Upper half of a plug-in fan module's housing: the top and the left wall. Datum: middle of the module's front face, x right, y rearward, z up, in mm.
- The housing is 104 wide, 113 high and 97 deep, and slides into a metal bay with 0.3 clear a side. It must touch the bay electrically and not rattle.
- The bay's left wall has a groove 7 wide and 2 deep at z 27. The module must not enter upside down.
- One shape must serve both halves, turned half round about y; keying and rear screw places may differ. Seams at x 42.5 on top and x -42.5 below.
- A front grille, 0.8 thick, lies flush outside. Its M3 screws are at x 0, y 5.3 on top and y 22.5, z 18.5 on the left. The left one's thread is in a tab of the grille, 11.6 wide, which steps in through the wall between y 13.4 and 15.6 and then lies inside it, 1.4 below the outer face.
- A latch's cage is riveted inside the grille's left flange, at y 1.5 to 10.8 and z -31 to 31. Its rivets reach 2.3 in from the outer face.
- A rear guard behind a 92 square fan takes M3 screws at x -20 and 30, z 50.5.
- Screw heads are 0.8 high and must not touch the bay's walls.
- 100,000 a year.

The wall itself can be the contact spring, so the sheet is 0.6 mm zinc-coated S355 from a progressive die. Seven fingers, 17 mm long and 4.2 mm wide, are cut free in it, three on top and four at the side. Their domes stand 0.5 mm proud, more than the 0.3 mm of play. Pressed flush, a finger sees 3 x 210,000 x 0.6 x 0.5 / (2 x 17²) = 327 MPa, below the 355 MPa yield.

The lower lip steps inward in two laps, which reach 10.5 mm under the other half. One carries a tapped collar for the lower seam screw. The upper seam screw's head sits in a dimple 0.8 mm deep in the top, and the grille's side screw in a recess of the same depth, so neither touches the bay.

A rib 1.5 mm high at z 27 runs in the groove and blocks the module when it is upside down. Tongues at the front step under the grille. Flanges at the rear turn in behind the guard, with ears for its screws.

The model, in CadQuery:

```python
"""Shell. Top, left wall and bottom lip; turned half round, the lower half is floor, right wall and top lip."""

import math
import cadquery as cq

WIDTH, HEIGHT, DEPTH = 104, 113, 97
X, Z = WIDTH / 2, HEIGHT / 2
T = 0.8
PLAY = 0.2
JOGGLE = 1 / math.tan(math.radians(30))                    # run of a step for each mm of its depth
M3, M3_CLEAR, HEAD_H = 3, 3.6, 0.8                         # wafer heads lie flush
SHELL_T, SHELL_R, SHELL_COLLAR_H, TONGUE_PLAY = 0.6, 1, 0.8, 0.15
SHELL_EDGE = SHELL_R + SHELL_T
MOUTH, SEAM, SEAM_SCREW, DIMPLE_D = 13.5, 42.5, (37.8, 42), 5.8
LAPS, LAP_W, RELIEF = {(19, 46): SHELL_T + HEAD_H, (58, 88): SHELL_T}, 10.5, 1   # span: depth; the first lies under the screw's dimple
TOP_TONGUE, SIDE_TONGUES = 38, [(38.5, 53.5), (-50.5, -25.2)]
TOP_TONGUE_Y, SIDE_TONGUE_Y = 1.5, 6                       # tips under the grille's flanges
TOP_FINGERS, SIDE_FINGERS = [-40, -7.2, 25.6], [44, 21.7, -3.9, -36]
FINGER_TIP, FINGER_ROOT, FINGER_D, FINGER_W, FINGER_GAP = 26, 43, 6.5, 4.2, 1.2
DOME_D, DOME_TOP, DOME_H = 4.4, 2.6, 0.5                   # for 0.3 of play in the bay; pressed flush, a finger gives 4.8 N at 330 MPa
KEY_AT, KEY_L, KEY_W, KEY_H = (72, 27), 40, 3, 1.5         # rib on the left wall, in a groove of the bay: upside down it stops at the mouth
PORT_D, TOP_PORT, SIDE_PORT = 8.5, (17.3, 80.3), (74.5, 35.8)
ARROW_X, ARROW_YS, ARROW = 32.7, [25.3, 79.3], [(3.2, 2.2), (3.2, 1.1), (6.8, 1.1)]
DART_YS, DART_X, DART_D, DART_H = [16, 37.5, 59, 80.5], 48.8, 1, 0.4   # dimples beside the bend, not in it
TAB_Y, TAB_Z, TAB_W, TAB_NOTCH, TAB_RELIEF, RECESS = 22.5, -18.5, 12, 1.8, 5.5, 7.6
TAB_X = X - HEAD_H - SHELL_T
REAR_W, REAR_LIP, REAR_CORNER, CORNER_DROP = 80, 4, (9, 4.5), 0.8   # the corner ears stay low, so that the bends lead into the bay
REAR_EAR, REAR_SCREW_Z = (10, 8.6), 50.5
UPPER_SCREWS = (-20, 30)
TOP_SCREW_Y = 5.3
CAGE_Y = (1.5, 10.8)
CAGE_Z = 31


def block(xs, ys, zs):
    """A box between two values on each axis."""
    middle = tuple(sum(s) / 2 for s in (xs, ys, zs))
    return cq.Workplane("XY", origin=middle).box(*[b - a for a, b in (xs, ys, zs)])


def folded(plane, points, span, r, t):
    """Bent sheet: its middle line in the plane, and the span that it covers along the plane's normal."""
    path = [cq.Vector(*p) for p in points]
    ways = [(b - a).normalized() for a, b in zip(path, path[1:])]
    up, bend = cq.Vector(0, 0, 1), r + t / 2
    sides = []
    for s in (t / 2, -t / 2):
        side = [[path[0] + up.cross(ways[0]) * s]]
        for p, d, e in zip(path[1:], ways, ways[1:]):
            turn = math.copysign(bend, d.cross(e).z)
            run = bend * math.tan(d.getAngle(e) / 2)
            centre = p - d * run + up.cross(d) * turn
            side.append([
                p - d * run + up.cross(d) * s,
                centre + (p - centre).normalized() * abs(turn - s),
                p + e * run + up.cross(e) * s,
            ])
        side.append([path[-1] + up.cross(ways[-1]) * s])
        sides.append(side)
    outline = sides[0] + [corner[::-1] for corner in sides[1][::-1]]

    start = outline[0][0]
    sheet = cq.Workplane(plane).workplane(offset=span[0]).moveTo(start.x, start.y)
    for at, *arc in outline[1:]:
        sheet = sheet.lineTo(at.x, at.y)
        if arc:
            sheet = sheet.threePointArc(*arc)
    return sheet.close().extrude(span[1] - span[0])


def facing(at, way):
    return cq.Plane(at, (1, 0, 0) if way[1] else (0, 1, 0), way)


def rounded(length, width, r):
    return cq.Sketch().rect(length, width).vertices().fillet(r)


def pad(length, width, r, h):
    """A flat top, raised h at 45 degrees."""
    foot = rounded(length + 2 * h, width + 2 * h, r + h)
    top = rounded(length, width, r).moved(cq.Location((0, 0, h)))
    return cq.Workplane("XY").placeSketch(foot, top).loft().val()


def round_pad(d, h):
    """A round flat top, raised h at 45 degrees."""
    return cq.Solid.makeCone(d / 2 + h, d / 2, h)


def emboss(body, at, way, form):
    """Presses the form out of the shell's sheet."""
    place = cq.Location(facing(at, way))
    return body.union(form.moved(place)).cut(form.moved(place * cq.Location((0, 0, -SHELL_T))))


def finger_slot():
    """The cut round a grounding finger, tip at the origin, root toward +y."""
    length = FINGER_ROOT - FINGER_TIP

    def finger(grow):
        return (
            cq.Workplane("XY").circle(FINGER_D / 2 + grow).extrude(SHELL_T)
            .union(cq.Workplane("XY").center(0, length / 2).rect(FINGER_W + 2 * grow, length).extrude(SHELL_T))
        )

    return finger(FINGER_GAP).cut(finger(0)).edges("|Z").edges(">Y").fillet(T / 2).val()


t, slot = SHELL_T, finger_slot()
x, z, back, step, lap = X - t / 2, Z - t / 2, DEPTH - SHELL_EDGE, MOUTH - 0.5, SEAM + 0.5 + t * JOGGLE
along_y = cq.Plane((0, 0, 0), (0, 0, 1), (0, 1, 0))        # sketched as (z, x)
screws, inset = [(at, REAR_SCREW_Z) for at in UPPER_SCREWS], T + TONGUE_PLAY
dome = cq.Solid.makeCone(DOME_D / 2, DOME_TOP / 2, DOME_H)

shell = folded(along_y, [(z, SEAM), (z, -x), (-z, -x), (-z, -SEAM - PLAY)], (MOUTH, back), SHELL_R, t)

# laps of the seam, between reliefs
for (a, b), down in LAPS.items():
    shell = shell.cut(block((-lap - RELIEF, -SEAM), (a - RELIEF, b + RELIEF), (-Z, t - Z)))
    shell = shell.union(folded(
        along_y,
        [(-z, -lap - RELIEF), (-z, -lap), (down - z, down * JOGGLE - lap), (down - z, LAP_W - SEAM)],
        (a, b), t, t,
    ))

# tongues under the grille: its screw clamps the top one, the side ones have play
shell = shell.union(folded(
    "YZ",
    [(MOUTH, z), (step, z), (step - T * JOGGLE, z - T), (TOP_TONGUE_Y, z - T)],
    (-TOP_TONGUE, TOP_TONGUE), t, t,
))
for a, b in SIDE_TONGUES:
    shell = shell.union(folded(
        "XY",
        [(-x, MOUTH), (-x, step), (inset - x, step - inset * JOGGLE), (inset - x, SIDE_TONGUE_Y)],
        (-b, -a), t, t,
    ))
shell = shell.cut(block((-X, 3 * T - X), (0, CAGE_Y[1] + PLAY), (0, CAGE_Z + 1)))

# rear flanges round the guard, with ears for its screws and at the corners
shell = shell.union(folded(
    "YZ",
    [(back - 1, z), (DEPTH - t / 2, z), (DEPTH - t / 2, Z - REAR_LIP)],
    (-REAR_W / 2, REAR_W / 2), SHELL_R, t,
))
shell = shell.union(folded(
    "XY",
    [(-x, back - 1), (-x, DEPTH - t / 2), (REAR_LIP + 1 - X, DEPTH - t / 2)],
    (SHELL_EDGE - Z, Z - SHELL_EDGE), SHELL_R, t,
))
corners = [
    (-REAR_W / 2 - 0.5 - REAR_CORNER[0] / 2, s * (Z - CORNER_DROP - REAR_CORNER[1] / 2)) for s in (-1, 1)
]
for places, ear in ((screws, rounded(*REAR_EAR, 1.5)), (corners, rounded(*REAR_CORNER, 0.5))):
    shell = shell.union(
        cq.Workplane("XZ", origin=(0, DEPTH, 0)).pushPoints(places).placeSketch(ear).extrude(t)
    )

# cuts in the top
top = cq.Plane((0, 0, Z - t), (1, 0, 0), (0, 0, 1))
shell = shell.cut(
    cq.Workplane(top).pushPoints([(at, FINGER_TIP) for at in TOP_FINGERS])
    .eachpoint(lambda loc: slot.moved(loc), True)
)
shell = shell.cut(cq.Workplane(top).moveTo(*TOP_PORT).circle(PORT_D / 2).extrude(t))
for y in ARROW_YS:
    shell = shell.cut(
        cq.Workplane("XY", origin=(ARROW_X, y, Z - t))
        .polyline([(0, 0), *[(u, -v) for u, v in ARROW], *ARROW[::-1]]).close()
        .extrude(t)
    )

# cuts in the left wall
side = cq.Plane((-X, 0, 0), (0, 0, -1), (1, 0, 0))         # as (z on the right wall, y)
shell = shell.cut(
    cq.Workplane(side).pushPoints([(at, FINGER_TIP) for at in SIDE_FINGERS])
    .eachpoint(lambda loc: slot.moved(loc), True)
)
shell = shell.cut(cq.Workplane(side).moveTo(*SIDE_PORT[::-1]).circle(PORT_D / 2).extrude(t))
shell = shell.cut(cq.Workplane(side).moveTo(TAB_Z, MOUTH).rect(TAB_W, 2 * TAB_NOTCH).extrude(t))
shell = shell.cut(
    cq.Workplane(side).pushPoints([(TAB_Z + s * TAB_W / 2, MOUTH) for s in (-1, 1)])
    .slot2D(2 * TAB_RELIEF, RELIEF, 90).extrude(t)
)

for at in TOP_FINGERS:
    shell = emboss(shell, (at, FINGER_TIP, Z), (0, 0, 1), dome)
for at in SIDE_FINGERS:
    shell = emboss(shell, (-X, FINGER_TIP, -at), (-1, 0, 0), dome)
for y in DART_YS:
    shell = emboss(shell, (-DART_X, y, t - Z), (0, 0, 1), round_pad(DART_D, DART_H))
shell = emboss(shell, (t - X, TAB_Y, -TAB_Z), (1, 0, 0), pad(RECESS, RECESS, 1, HEAD_H))
shell = emboss(shell, (*SEAM_SCREW, Z - t), (0, 0, -1), round_pad(DIMPLE_D, HEAD_H))
shell = emboss(shell, (-X, *KEY_AT), (-1, 0, 0), pad(KEY_L, KEY_W, 1, KEY_H))

# screw holes
holes = [
    ((-TAB_X, TAB_Y, -TAB_Z), (1, 0, 0)),
    ((*SEAM_SCREW, Z - HEAD_H), (0, 0, 1)),
    ((0, TOP_SCREW_Y, Z - T), (0, 0, 1)),
    *[((sx, DEPTH, sz), (0, 1, 0)) for sx, sz in screws],
]
for at, way in holes:
    shell = shell.cut(cq.Workplane(facing(at, way)).circle(M3_CLEAR / 2).extrude(t, both=True))

# an extruded collar, tapped M3
collar_at = (-SEAM_SCREW[0], SEAM_SCREW[1], 2 * t + HEAD_H - Z)
shell = shell.union(cq.Workplane("XY", origin=collar_at).circle((M3 + t) / 2).extrude(SHELL_COLLAR_H))
shell = shell.cut(cq.Workplane("XY", origin=collar_at).circle(M3 / 2).extrude(SHELL_COLLAR_H, both=True))

result = shell
```
